- Anchors the upper end of one opening spring in a circuit breaker; the spring parts the contacts.
- It is mounted on the inner face of a 4 mm steel wall that leans 20° from upright. Datum: the sharp corner line at the wall's top edge, with distances measured down the slope.
- The wall has two 9 mm holes at 27 and 45.5 mm, one below the other.
- The spring's hook, of 4 mm wire, hangs 69.5 mm down and 13.5 mm off the wall's inner face.
- Pull: about 300 N with the breaker open and 600 N closed, almost straight down. That is 21.5° away from the wall's slope.
- 10,000 cycles, with a sudden release each time.
- Dry indoor air.
- 9,000 a year.

A strip of 3 mm S355, 20 mm wide, is laser-cut with its holes and bent once. No weld lies in the path of the repeated load.

The lower end turns 45° away from the wall and carries a 6 mm hole for the 4 mm hook, 18 mm from the bend's corner. This places the hook so that its line of pull, carried on upward, meets the wall 35 mm down, between the bolts at 27 and 45.5 mm. The pull therefore doesn't tip the bracket about either bolt.

The bend is the most loaded section. The pull passes it at about 6.4 mm, so 600 × 6.4 / (20 × 3² / 6) = 128 MPa, well under the 355 MPa yield.

Two 9 mm holes take M8 bolts. The lower one ends 5.5 mm before the bend, so it stays round and its nut sits flat. Inside the bend the radius is 3 mm, equal to the thickness.

CAD program (CadQuery, mm):

```python
"""Spring bracket. x runs down the sloping wall from the sharp corner at its top edge, y out through it; y = 0 is the wall's inner face."""

import math
import cadquery as cq

BRACKET_SCREWS = (27, 45.5)  # down the slope from that corner
BRACKET_BEND, BRACKET_HOOK = 58, 18


def polar(p, r, angle):
    return (p[0] + r * math.cos(math.radians(angle)), p[1] + r * math.sin(math.radians(angle)))


tab = [polar((BRACKET_BEND, 0), r, -45) for r in (BRACKET_HOOK, BRACKET_HOOK + 8)]
start = BRACKET_SCREWS[0] - 10
inner_bend = polar((BRACKET_BEND, 0), 3 / math.cos(math.radians(22.5)), -112.5)

# 3 mm sheet, its lower end bent 45 degrees away from the wall
bracket = (
    cq.Workplane("XY")
    .polyline([(start, 0), (BRACKET_BEND, 0), tab[1], polar(tab[1], 3, 225), inner_bend, (start, -3)])
    .close()
    .extrude(10, both=True)
)
bracket = bracket.edges(cq.selectors.NearestToPointSelector((BRACKET_BEND, 0, 0))).fillet(6)
bracket = bracket.edges(cq.selectors.NearestToPointSelector((*inner_bend, 0))).fillet(3)

# screw holes
screws = cq.Workplane("XZ").pushPoints([(s, 0) for s in BRACKET_SCREWS]).circle(9 / 2).extrude(3)

# spring hole, square to the tab
tab_plane = cq.Plane(origin=(*tab[0], 0), xDir=(0, 0, 1), normal=(-1, -1, 0))
hook = cq.Workplane(tab_plane).circle(6 / 2).extrude(3)

result = bracket.cut(screws).cut(hook)
```
